The armrests of a camping chair carry a foam tube, 38 mm across and 330 mm long, which needs a skin against sun, rain and sweaty hands. The skin mustn't twist or creep along the foam when someone pushes up on the arm, and its join shouldn't be where a forearm lies. Our sewing room will make 100,000 a year.

A plain rectangle of coated polyester cloth, 1 mm thick, rolled into a tube and sewn along its length, is the least work for a sewing room. It has no curves to follow, and one straight cutting die makes it.

Friction holds it. The tube is 37 mm inside, so it squeezes the 38 mm foam by 1 mm and needs no glue or end fastening. It is as long as the foam, 330 mm.

The edges overlap by about 12 mm, enough to stitch through. The lap lies underneath, away from the forearm, and makes the arm only about 1 mm deeper there. With the lap included, the blank is about 330 x 132 mm.

The model, in CadQuery:

```python
"""Arm cover."""

from math import cos, radians, sin, tan
import cadquery as cq

CLOTH_T = 1
SEAM_GAP = 0.1
PAD_L = 330
COVER_BORE = 37  # squeezes the pad
COVER_LAP = 30  # degrees


def folded_section(steps, thickness, start=(0, 0)):
    """A strip that leaves start along x. Each step is a straight, a turn to the left and its radius at mid-thickness."""
    x, y = start
    way = 0
    nodes = [(x, y, way)]
    vias = []  # halfway round each arc, None on a straight
    for straight, turn, radius in steps:
        x += straight * cos(radians(way))
        y += straight * sin(radians(way))
        nodes.append((x, y, way))
        vias.append(None)
        if turn:
            cx = x - radius * sin(radians(way))
            cy = y + radius * cos(radians(way))
            via, end = [
                (cx + radius * sin(radians(a)), cy - radius * cos(radians(a)), a)
                for a in (way + turn / 2, way + turn)
            ]
            nodes.append(end)
            vias.append(via)
            x, y, way = end

    def beside(node, distance):
        """The point at a distance to the left of a node."""
        px, py, a = node
        return (px - distance * sin(radians(a)), py + distance * cos(radians(a)))

    # out along the right side, across the end and back along the left side
    half = thickness / 2
    outline = [(via, end, -half) for via, end in zip(vias, nodes[1:])]
    outline.append((None, nodes[-1], half))
    outline += [(via, end, half) for via, end in zip(vias[::-1], nodes[-2::-1])]

    section = cq.Workplane("XZ").moveTo(*beside(nodes[0], -half))
    for via, end, distance in outline:
        if via is None:
            section = section.lineTo(*beside(end, distance))
        else:
            section = section.threePointArc(beside(via, distance), beside(end, distance))
    return section.close()


COVER_R = (COVER_BORE + CLOTH_T) / 2
COVER_RAMP = (CLOTH_T + SEAM_GAP + CLOTH_T * tan(radians(COVER_LAP))) / (1 / cos(radians(COVER_LAP)) - 1)  # lifts the cover's end onto its beginning
COVER_START = (-CLOTH_T, -COVER_R)
COVER_STEPS = [
    (CLOTH_T, 360 - COVER_LAP, COVER_R),
    (COVER_RAMP * tan(radians(COVER_LAP)) - CLOTH_T / cos(radians(COVER_LAP)), COVER_LAP, COVER_R - COVER_RAMP),
    (CLOTH_T, COVER_LAP, COVER_R + CLOTH_T + SEAM_GAP),
    (CLOTH_T, 0, 0),
]

cover = folded_section(COVER_STEPS, CLOTH_T, COVER_START).extrude(PAD_L / 2, both=True)

result = cover
```
